- Outer shell of a toy dinosaur's left leg, which carries the foot and hides the drive. 200,000 a year.
- Datum: crank pin axis and the leg's middle plane; x rearward, z up, heights outward.
- Crank: 4 mm pin from 1.4 to 4.3; 19.2 mm flange from -1.4 to -3.0.
- Link: 2.4 mm thick on the middle plane; its 15.2 mm eye circles 2.2 mm off the pin, and its shank runs down ahead of the guide.
- Guide: fixed 3 mm pin, 21.15 below, which moves 4 mm each way along the leg; its cap has a 10.6 mm flange at 3.1.
- Foot: 9 mm wide keel with a 4.55 mm bore, 54.5 below; rocks from about 4 degrees toe up to 18 degrees toe down, against the leg as drawn.
- Inner cover, from -3.9, with a pad over the hip that reaches -3.2, behind the crank's flange and against the bosses of the two hip screws: 2.4 mm pegs at (0, 12.6) and (3.4, -38.5), 2 mm screws at (±12.2, 2.2), and a screw and 3.7 mm bore at the ankle.
- About 17.5 N at the pin when a child holds the foot.

The leg is a shallow ABS shell, so that link and crank turn inside it and only the cover closes it. The wall over the hip is mostly 1.5 to 2 mm.

The crank pin runs in a blind 4.12 mm bore, so nothing shows outside. The guide passes a slot 3.2 mm wide that allows 4.3 mm each way. Round it lies an oblong well, 13 mm wide, in which the cap's flange stays clear at both ends of the stroke. The well's floor is at 2.9, so the cap holds the leg sideways with 0.2 mm of play.

At the ankle a 4.4 mm peg crosses the whole keel and ends in a 3.6 mm spigot in the cover. Held at both ends, it does not bend as a cantilever would. The ankle screw runs up its middle.

Hose, knee and panels are moulded on. The parting runs through the middle of the round hose, so it needs no slide.

The part in FreeCAD (millimetres):

```python
"""Left leg."""

import math
import FreeCAD as App
import Part
from FreeCAD import Vector

DRAFT = 1.0
SHUT_OFF = 3.0  # draft of the edges from which a mould's core shuts on its cavity
WALL = 1.5
PLAY = 0.2  # running clearance of moulded pieces
SCREW_PILOT = 1.6
BOSS_D = 4.2
HIP = (127.5, 72.5)


def turned(point, angle, about=(0, 0)):
    """A point of the side view, turned anticlockwise about the origin and moved to about."""
    c, s = math.cos(math.radians(angle)), math.sin(math.radians(angle))
    return (about[0] + point[0] * c - point[1] * s, about[1] + point[0] * s + point[1] * c, *point[2:])


def rect(a0, a1, b0, b1, radius=0):
    return [(a0, b0, radius), (a1, b0, radius), (a1, b1, radius), (a0, b1, radius)]


def strip(start, end, width, radius=0):
    """A bar from start to end."""
    angle = math.degrees(math.atan2(end[1] - start[1], end[0] - start[0]))
    return [turned(p, angle, start) for p in rect(0, math.dist(start, end), -width / 2, width / 2, radius)]


def oblong(start, end, width):
    """A slot with round ends about start and end."""
    angle = math.degrees(math.atan2(end[1] - start[1], end[0] - start[0]))
    return [turned(p, angle, start) for p in rect(-width / 2, math.dist(start, end) + width / 2, -width / 2, width / 2, width / 2)]


BEARING_PLAY = 0.12
LEG_Y = 28.0
LEG_LENGTH = 54.5
CRANK_THROW = 4.0
CRANK_PIN_D = 4.0
LINK_T = 2.4
CRANK_FLANGE = LEG_Y - LINK_T / 2 - PLAY
CRANK_FLANGE_T = 1.6
GUIDE = (125.0, 51.5)
GUIDE_D = 3.0
GUIDE_DROP = math.dist(HIP, GUIDE)
LEG_RIM = -3.9
LEG_PARTING = -1.0
LEG_ROOM = 3.3
LEG_FACE = 4.8
HIP_D, HIP_COVER_D = 32.6, 25.6
THIGH = [(-11, -8), (-14.6, -15, 2), (-14.6, -31), (-15.6, -33), (-15.6, -45.6, 1), (8.9, -46, 1), (10.6, -15, 4), (10.6, -8)]
KNEE = [(-25, -36.2, 1.5), (-19, -33.6, 1), (-12, -35.6), (-12, -45.7), (-16, -45.7, 3), (-22.5, -43.4, 4)]
KNEE_BAR = ((-17.6, -40.3), (-6.8, -41.4), 8.8)
KNEE_FACE = 9.2
WELL = ((0, -16.3), (0, -25.9))
WELL_W, WELL_FLOOR, WELL_RIM = 13.0, 2.9, 7.0
HOSE = [(-16.9, -10.5), (-16.9, -14.6), (-17.2, -17.6), (-17.9, -20.5), (-19, -23.3), (-20.4, -26), (-21.8, -28.7), (-22.6, -31.4), (-22, -35.4)]
HOSE_D = 5.6
HOSE_BOX = [(-22.6, 3, 1.5), (-13, 4.6), (-13, -5), (-21.8, -6.4, 1.5)]
HOSE_COLLAR = [(-20.6, -5), (-13, -5), (-13, -11.6, 0.6), (-20, -11.6, 0.6)]
HOSE_SOCKET = [(-25.4, -33.6, 0.8), (-19.2, -31.8, 0.8), (-16.4, -36.6), (-23.8, -39)]
HIP_LOOP = [(-4.5, 15), (4.8, 20, 4), (12, 18.8, 1.5), (14.6, 14.4, 1.5), (11, 9)]
HIP_LOOP_EYE = [(4, 17.2, 0.6), (10.6, 16.9, 1), (12.3, 14.4, 0.8), (11, 12.9, 0.5), (8, 15, 8)]
HIP_SLASH = ((-11.6, 3.6), (11, -5.2), 3.6)
HIP_MOON = [(-8.2, 6.2, 0.5), (10.8, -1.3, 0.5), (10.6, 7.4, 8), (0.4, 13.4, 8)]
THIGH_PANEL = [(-14.2, -14.6, 1), (-9, -12.8), (-8, -30), (-14.2, -31)]
ANKLE_GUSSET = [(-13.4, -44.6), (-5, -44.6), (-5, -52.4), (-8.5, -52.4), (-8.9, -48, 4), (-13.4, -45.8)]
SHIN_PANEL = [(-14.2, -31, 0.5), (-9, -27.2), (-3, -34, 0.5), (-6, -37), (-14.6, -36)]
SHIN_NICK = [(-13.4, -31.8, 0.3), (-9, -35, 0.3), (-13.4, -35, 0.3)]
ANKLE_D = 17.6
ANKLE_PEG_D = 4.4
ANKLE_END_D = 3.6
ANKLE_OUT = 10.6
ANKLE_SPIGOT = -6.0
COVER_PEGS, COVER_SCREWS = [turned((12.6, 0), 90), (3.4, -38.5)], [turned((12.4, 0), angle) for angle in (10, 170)]  # the pegs place the cover, and the screws hold it
COVER_SEAT = CRANK_FLANGE - CRANK_FLANGE_T - PLAY - LEG_Y  # its thrust face, behind the crank's flange
COVER_PEG_D = 2.4
KEEL_HALF = 4.5


def contour(points, inset=0.0):
    """The wire of an outline with its corners rounded, set in all round by inset."""
    if sum(p[0] * q[1] - q[0] * p[1] for p, q in zip(points, points[1:] + points[:1])) < 0:
        points = points[::-1]
    count, corners = len(points), [Vector(p[0], p[1], 0) for p in points]
    sides = [corners[(k + 1) % count] - corners[k] for k in range(count)]
    ways = [Vector(side).normalize() for side in sides]
    turns = [math.atan2(ways[k - 1].cross(ways[k]).z, ways[k - 1].dot(ways[k])) for k in range(count)]
    radii = [p[2] if len(p) > 2 else 0 for p in points]
    takes = [r * math.tan(abs(t) / 2) for r, t in zip(radii, turns)]
    fits = [sides[k].Length / max(takes[k] + takes[(k + 1) % count], 1e-9) for k in range(count)]
    fits = [1 if fit > 0.9999 else 0.85 * fit for fit in fits]
    bends = []
    for k, (corner, turn) in enumerate(zip(corners, turns)):
        before, after = ways[k - 1], ways[k]
        inward = Vector(-before.y - after.y, before.x + after.x, 0) * (1 / (1 + before.dot(after)))
        corner = corner + inward * inset
        radius = radii[k] and max(radii[k] * min(fits[k - 1], fits[k]) - math.copysign(1, turn) * inset, 0.15)
        take = radius * math.tan(abs(turn) / 2)
        crown = corner + Vector(inward).normalize() * math.copysign(radius * (1 / math.cos(turn / 2) - 1), turn)
        bends.append((corner - before * take, crown, corner + after * take))
    edges = []
    for (start, crown, end), following in zip(bends, bends[1:] + bends[:1]):
        if (end - start).Length > 1e-6:
            edges.append(Part.Arc(start, crown, end).toShape())
        if (following[0] - end).Length > 1e-6:
            edges.append(Part.LineSegment(end, following[0]).toShape())
    return Part.Wire(edges)


def stack(*levels):
    """A ruled loft through levels (outline, height) or (outline, height, inset)."""
    wires = [contour(level[0], *level[2:]).translated(Vector(0, 0, level[1])) for level in levels]
    return Part.makeLoft(wires, True, True)


def end_edges(solid, height):
    return [e for e in solid.Edges if all(abs(v.Z - height) < 1e-4 for v in e.Vertexes)]


def slab(points, start, end, edge=0.0, bevel=0.0, draft=DRAFT, inset=0.0):
    """A drafted extrusion from the height start to end, where its edge is rounded or bevelled."""
    way = math.copysign(1, end - start)
    top = inset + (abs(end - start) - bevel) * math.tan(math.radians(draft))
    levels = [(points, start, inset), (points, end - way * bevel, top)]
    if bevel:
        levels.append((points, end, top + bevel))
    if draft or bevel:
        solid = stack(*levels)
    else:
        outline = contour(points, inset).translated(Vector(0, 0, start))
        solid = Part.Face(outline).extrude(Vector(0, 0, end - start))
    return solid.makeFillet(edge, end_edges(solid, end)) if edge else solid


def revolved(profile, at=(0, 0)):
    """A profile of (radius, height) revolved about the normal through at."""
    section = Part.Face(contour(profile).rotated(Vector(0, 0, 0), Vector(1, 0, 0), 90))
    solid = section.revolve(Vector(0, 0, 0), Vector(0, 0, 1), 360)
    return solid.translated(Vector(at[0], at[1], 0))


def disc(at, diameter, start, end, edge=0.0, bevel=0.0, draft=DRAFT):
    """A round boss, peg or hole: like slab."""
    top = diameter / 2 - abs(end - start) * math.tan(math.radians(draft))
    rim = [(top, end - math.copysign(bevel, end - start)), (top - bevel, end)] if bevel else [(top, end, edge)]
    return revolved([(0, start), (diameter / 2, start), *rim, (0, end)], at)


def pin(at, diameter, start, end, bevel=0.0):
    """A seat or peg without draft."""
    return disc(at, diameter, start, end, bevel=bevel, draft=0)


def bore(at, diameter, mouth, floor, lead=0.3):
    """A hole without draft, with a lead-in at its mouth."""
    way, r = math.copysign(1, floor - mouth), diameter / 2
    return revolved([(0, mouth), (r + lead, mouth), (r, mouth + way * lead), (r, floor), (0, floor)], at)


def ring(at, outer, inner, start, end, edge=0.0):
    """A raised ring, or a ring groove."""
    lean = abs(end - start) * math.tan(math.radians(2 * DRAFT))
    return revolved([(inner / 2, start), (outer / 2, start), (outer / 2 - lean, end, edge), (inner / 2 + lean, end, edge)], at)


def join(body, *parts):
    return body.fuse(list(parts)).removeSplitter()


def carve(body, *parts):
    return body.cut(list(parts)).removeSplitter()


def leg_wall(points, face, edge):
    """A part of the leg's outside: drafted from the parting to its face, and straight down to the rim."""
    return [slab(points, LEG_PARTING, face, edge=edge), slab(points, LEG_PARTING, LEG_RIM, draft=0)]


def hose_bead(start, end, diameter):
    length, r = math.dist(start, end), diameter / 2
    angle = math.degrees(math.atan2(end[1] - start[1], end[0] - start[0]))
    bead = revolved([(0, -0.6), (r - 1.2, -0.6), (r, 0.25), (r, length - 0.25), (r - 1.2, length + 0.6), (0, length + 0.6)])
    bead = bead.rotated(Vector(0, 0, 0), Vector(0, 1, 0), 90).rotated(Vector(0, 0, 0), Vector(0, 0, 1), angle)
    return bead.translated(Vector(start[0], start[1], LEG_PARTING))


def guide_slot(start, end):
    return slab(oblong((0, CRANK_THROW + 0.3 - GUIDE_DROP), (0, -CRANK_THROW - 0.3 - GUIDE_DROP), GUIDE_D + PLAY), start, end, draft=0)


def leg_room():
    """What the core takes out of the left leg."""
    ankle = (0, -LEG_LENGTH)
    room = disc((0, 0), HIP_D - 2 * WALL, LEG_RIM - 1, LEG_ROOM)
    room = join(room, slab(THIGH, LEG_RIM - 1, LEG_ROOM, inset=WALL - 0.1))
    room = join(room, slab([(-14.1, -42), (6.6, -42), (6.6, -44.3), (12, -44.3), (12, -66), (-14.1, -66)], LEG_ROOM, LEG_RIM - 1, draft=-SHUT_OFF))
    room = join(room, disc(ankle, ANKLE_D + 1.1, KEEL_HALF + 0.3, LEG_ROOM - 1, draft=-SHUT_OFF))
    room = join(room, *[slab(corner, KEEL_HALF + 0.3, LEG_ROOM - 1, draft=-SHUT_OFF) for corner in (rect(-13.9, -4.7, -60, -45.4), rect(4.7, 11.7, -60, -46.1))])
    room = join(room, disc(ankle, ANKLE_D - 2 * WALL, 0, ANKLE_OUT - 2.1))
    room = join(room, slab([(-22.6, -37.6, 1), (-19, -36.4, 1), (-13, -37.4), (-13, -44), (-16, -44, 2), (-21, -42.2, 2.5)], LEG_RIM - 1, LEG_ROOM))
    room = join(room, slab(oblong(*KNEE_BAR[:2], KNEE_BAR[2] - 3.4), 0, KNEE_FACE - 2.2))
    room = join(room, slab([(-21, 1.7, 0.6), (-17, 2.3, 0.6), (-16.8, -4.2, 0.6), (-20.4, -4.8, 0.6)], LEG_RIM - 1, 2.4))
    room = join(room, slab([(-19, -3.6), (-16.4, -3.6), (-15.6, -6.6), (-13.8, -10.2, 0.6), (-18.6, -10.2, 0.6)], LEG_RIM - 1, 1.0))
    room = join(room, disc((0, 0), HIP_COVER_D - 4, 0, LEG_ROOM + 0.8).common(Part.makeBox(40, 24.6, 40, Vector(-20, -4.6, -20))))
    room = carve(room, slab(oblong(*WELL, WELL_W + 2.8), LEG_ROOM + 1, LINK_T / 2 + 0.4))
    room = carve(room, disc((0, 0), CRANK_PIN_D + 3.4, LEG_FACE, LINK_T / 2 + 0.4))
    room = carve(room, *[disc(at, COVER_PEG_D + 2.9, LEG_FACE, LEG_RIM) for at in COVER_PEGS])
    room = carve(room, *[slab(oblong(at, (1.2 * at[0], 1.2 * at[1]), BOSS_D + 0.2), LEG_FACE, COVER_SEAT) for at in COVER_SCREWS])
    room = join(room, *[disc(at, SCREW_PILOT + 0.05, COVER_SEAT, LEG_ROOM, draft=0.6) for at in COVER_SCREWS])
    room = carve(room, disc(ankle, ANKLE_PEG_D + 1.6, ANKLE_OUT, KEEL_HALF + 0.3))
    room = join(room, bore((0, 0), CRANK_PIN_D + BEARING_PLAY, LINK_T / 2 + 0.4, 4.5), *[bore(at, COVER_PEG_D + 0.1, LEG_RIM, LEG_RIM + 3.1) for at in COVER_PEGS])
    return room


def make_left_leg():
    ankle, knee = (0, -LEG_LENGTH), KNEE_BAR[0]
    leg = join(disc((0, 0), HIP_D, LEG_PARTING, LEG_FACE, edge=1.6), pin((0, 0), HIP_D, LEG_PARTING, LEG_RIM))
    leg = join(leg, *leg_wall(THIGH, LEG_FACE - 0.1, 0.8))
    leg = join(leg, slab(KNEE, LEG_PARTING, 6.2, bevel=1.4), slab(KNEE, LEG_PARTING, LEG_RIM, draft=0))
    leg = join(leg, *leg_wall(HOSE_BOX, 4.0, 1.2))
    for collar in (HOSE_COLLAR, HOSE_SOCKET):
        leg = join(leg, slab(collar, LEG_PARTING, 2.6, bevel=1.2), slab(collar, LEG_PARTING, LEG_RIM + 0.1, bevel=1.0))
    leg = join(leg, *[hose_bead(a, b, HOSE_D) for a, b in zip(HOSE, HOSE[1:])])
    leg = join(leg, slab(HIP_LOOP, LEG_PARTING, 0.2, edge=0.6), slab(HIP_LOOP, LEG_PARTING, -3, draft=0))
    leg = carve(leg, slab(HIP_LOOP_EYE, 2, -4, draft=0.5))
    leg = join(leg, slab(oblong((-17.6, 1.2), (-17.2, -3.8), 1.3), 3, 4.6, edge=0.4))
    # hip cover, shaped like a slotted screw head
    leg = carve(leg, ring((0, 0), HIP_COVER_D + 1.8, HIP_COVER_D - 0.2, LEG_FACE + 0.5, LEG_FACE - 0.5))
    leg = join(leg, disc((0, 0), HIP_COVER_D, LEG_FACE - 1, 6.1, edge=0.6))
    leg = carve(leg, slab(strip(*HIP_SLASH), 6.5, 5.4, draft=20), slab(HIP_MOON, 6.5, 5.7, draft=10))
    # well round the guide pin
    leg = join(leg, slab(oblong(*WELL, WELL_W + 6.4), LEG_FACE - 1, WELL_RIM - 0.5, edge=0.8, draft=3))
    leg = carve(leg, slab(oblong(*WELL, WELL_W + 3.8), WELL_RIM, WELL_RIM - 1.2, draft=3))
    leg = join(leg, slab(oblong(*WELL, WELL_W + 2.4), WELL_RIM - 1.5, WELL_RIM, edge=0.4))
    leg = join(leg, slab(THIGH_PANEL, LEG_FACE - 1, 5.6, bevel=1.1), slab(SHIN_PANEL, LEG_FACE - 1, 6.1, bevel=0.5))
    leg = carve(leg, slab(SHIN_NICK, 6.3, 5, draft=10))
    leg = carve(leg, slab(oblong(*WELL, WELL_W), WELL_RIM + 0.1, WELL_FLOOR, draft=2))
    # knee with its screw head, ankle with its damper
    leg = join(leg, slab(oblong(*KNEE_BAR), LEG_ROOM, KNEE_FACE - 0.8, edge=0.7), slab(oblong(*KNEE_BAR[:2], KNEE_BAR[2] - 1.8), LEG_FACE, KNEE_FACE, edge=0.5))
    leg = carve(leg, slab(strip((-7.2, -36.6), (-8.4, -46), 1.1), KNEE_FACE + 0.2, KNEE_FACE - 0.7, draft=10))
    leg = join(leg, slab(ANKLE_GUSSET, LEG_FACE - 1, 6.3, bevel=0.5))
    leg = join(leg, disc((knee[0] - 0.6, knee[1]), 4.6, KNEE_FACE - 1, KNEE_FACE + 1.3, edge=0.9))
    leg = carve(leg, slab(strip((knee[0] - 1.4, knee[1] + 2.6), (knee[0] + 0.2, knee[1] - 2.6), 1.0), KNEE_FACE + 1.5, KNEE_FACE + 0.5, draft=5))
    leg = join(leg, slab([(-7, -42), (5.2, -42), (5.2, -50), (-7, -50)], LEG_ROOM, 6.6, bevel=1.2))
    leg = join(leg, slab(oblong((4.2, -36.4), (5.2, -41), 2.6), LEG_ROOM, 6.0, edge=1.0), slab(oblong((5.6, -42.4), (6.8, -49), 4.6), LEG_ROOM, 7.6, edge=1.8))
    leg = join(leg, revolved([(0, 4), (ANKLE_D / 2, 4), (ANKLE_D / 2 - 0.1, 8, 0.8), (7.9, 8.1), (7.8, ANKLE_OUT, 0.9), (6, ANKLE_OUT, 0.3), (5.7, ANKLE_OUT - 0.6), (0, ANKLE_OUT - 0.6)], ankle))
    leg = carve(leg, *leg_room().Solids)
    leg = carve(leg, guide_slot(WELL_FLOOR + 0.5, 1))
    leg = join(leg, disc(ankle, ANKLE_PEG_D, KEEL_HALF + 0.3, -KEEL_HALF - 0.3, draft=0.6), pin(ankle, ANKLE_END_D, 0, ANKLE_SPIGOT, bevel=0.2))
    leg = carve(leg, disc(ankle, SCREW_PILOT + 0.05, ANKLE_SPIGOT, 1.3, draft=0.6))
    return leg.rotated(Vector(0, 0, 0), Vector(1, 0, 0), 90)


result = make_left_leg()
Part.show(result)
```
